On a tracked robot, rocking parts hang outside the hull on fixed pivots. Measured from the hull's outer face, each rocking part is 30 mm wide, centred 65 mm out, and has bronze bushes of 20.04 mm bore. The hull's side is 9.5 mm aluminium plate with an 18 mm hole. Inside, an M16 lock nut with a nylon ring, 19.6 mm high, bears on a 3 mm washer, or at the actuators on a wide one of 6 mm. At some pivots a battery tray stands 36 mm in from the hull's outer face. The worst load is 10.6 kN across the pivot, from a lever actuator; the motion is a slow rocking of about ±7° in mud and rain. The rocking part must come off outward for service, and the pivot must be fitted with only one hand inside the hull. Sixty are needed a year.

The load stands 65 mm off a thin plate, so the pin needs a wide foot. A 60 mm flange bears on the hull, and an M16 thread behind it takes the nut. About the flange's edge the nut holds 10.6 × 65 / 30 = 23 kN.

The thread ends 34 mm in from the hull's outer face. At the actuators the nut reaches 9.5 + 6 + 19.6 = 35.1 mm, so the thread doesn't fill its nylon ring, and the nut may work loose. A thread long enough would strike the battery tray at other pivots. For the actuators' pins an all-metal lock nut, 16 mm high, is therefore asked of the hull's designer: it ends at 31.5 mm, and the full thread at 32.5 mm.

Outward the pin tapers to 30 mm, then steps to a 19.95 mm journal. At that step the bending is 10.6 kN × 15.2 mm = 161 N m, or 226 MPa on the 19.35 mm that an undercut leaves, which C45 carries. The journal is 30.4 mm long, so the part keeps 0.4 mm of side play when a washer is screwed to the M8 thread in the end.

Two flats, 41 mm across, let a spanner outside hold the pin while the nut is tightened. It is turned from bar; the journal is induction hardened and ground to run in bronze. A grinding wheel can't reach into a sharp corner at the journal's shoulder, and a crack can start in one. The undercut there is therefore 0.3 mm deep and 2.5 mm wide, with a 0.6 mm radius.

The part in FreeCAD (millimetres):

```python
"""Pivot pin. Carries a bogie, or the eye of a lever actuator."""

from math import ceil

import FreeCAD as App
import Part
from FreeCAD import Vector

PITCH = {3: 0.5, 4: 0.7, 5: 0.8, 6: 1, 8: 1.25, 10: 1.5, 12: 1.75, 16: 2}  # ISO 261 coarse
LEAD_IN = 0.5
RUN = 0.05
TRACK_OUT = 65
ARM_WIDTH = 30
BOSS_D = 60
PIN_SHANK = 18
PIN_FLATS = (6, 24)
BOSS_OUT = TRACK_OUT - ARM_WIDTH / 2
UNDERCUT = (0.3, 0.6, 2.5)  # where the ground journal meets its shoulder: depth, radius, width


def section(*corners):
    """Half section of a turned piece; a corner is (diameter, z) or (diameter, z, chamfer)."""
    points, plain = [], [Vector(c[0] / 2, 0, c[1]) for c in corners]
    for k, (corner, p) in enumerate(zip(corners, plain)):
        ends = (plain[k - 1], plain[(k + 1) % len(plain)])
        points += [p + (end - p).normalize() * corner[2] for end in ends] if len(corner) > 2 else [p]
    return Part.Face(Part.makePolygon(points + points[:1]))


def lathe(*corners):
    return section(*corners).revolve(Vector(0, 0, 0), Vector(0, 0, 1), 360)


def flats(across, start, end):
    """Two spanner flats, facing +x and -x."""
    return [Part.makeBox(across / 2, 2 * across, end - start, Vector(x, -across, start))
            for x in (-across, across / 2)]


def tap(level, m, depth):
    """A blind thread, and the core hole below it."""
    pitch = PITCH[m]
    core = round(m - pitch + 0.01, 1)
    bottom = depth + ceil(4 * pitch) / 2
    return lathe((0, level - bottom), (core, level - bottom), (core, level - depth),
                 (m, level - depth), (m, level), (0, level))


end, shoulder, (deep, radius, wide) = BOSS_OUT + ARM_WIDTH + 0.2, BOSS_OUT - 0.2, UNDERCUT
root = 20 - RUN - 2 * deep
pin = lathe((0, -34), (16, -34, 1.5), (16, -12), (13, -12), (13, -8), (PIN_SHANK - 0.02, -8, LEAD_IN), (PIN_SHANK - 0.02, 0), (BOSS_D, 0, LEAD_IN), (BOSS_D, PIN_FLATS[0]), (30, PIN_FLATS[1]), (30, shoulder, LEAD_IN), (root, shoulder), (root, shoulder + wide - 1), (20 - RUN, shoulder + wide),
            (20 - RUN, end, LEAD_IN), (0, end))
pin = pin.makeFillet(radius, [e for e in pin.Edges if isinstance(e.Curve, Part.Circle)
                              and abs(e.Curve.Radius - root / 2) < 1e-4
                              and abs(e.Curve.Center.z - shoulder) < 1e-4])
for flat in flats(41, *PIN_FLATS):
    pin = pin.cut(flat)
pin = pin.cut(tap(end, 8, 17))

result = pin
Part.show(result)
```
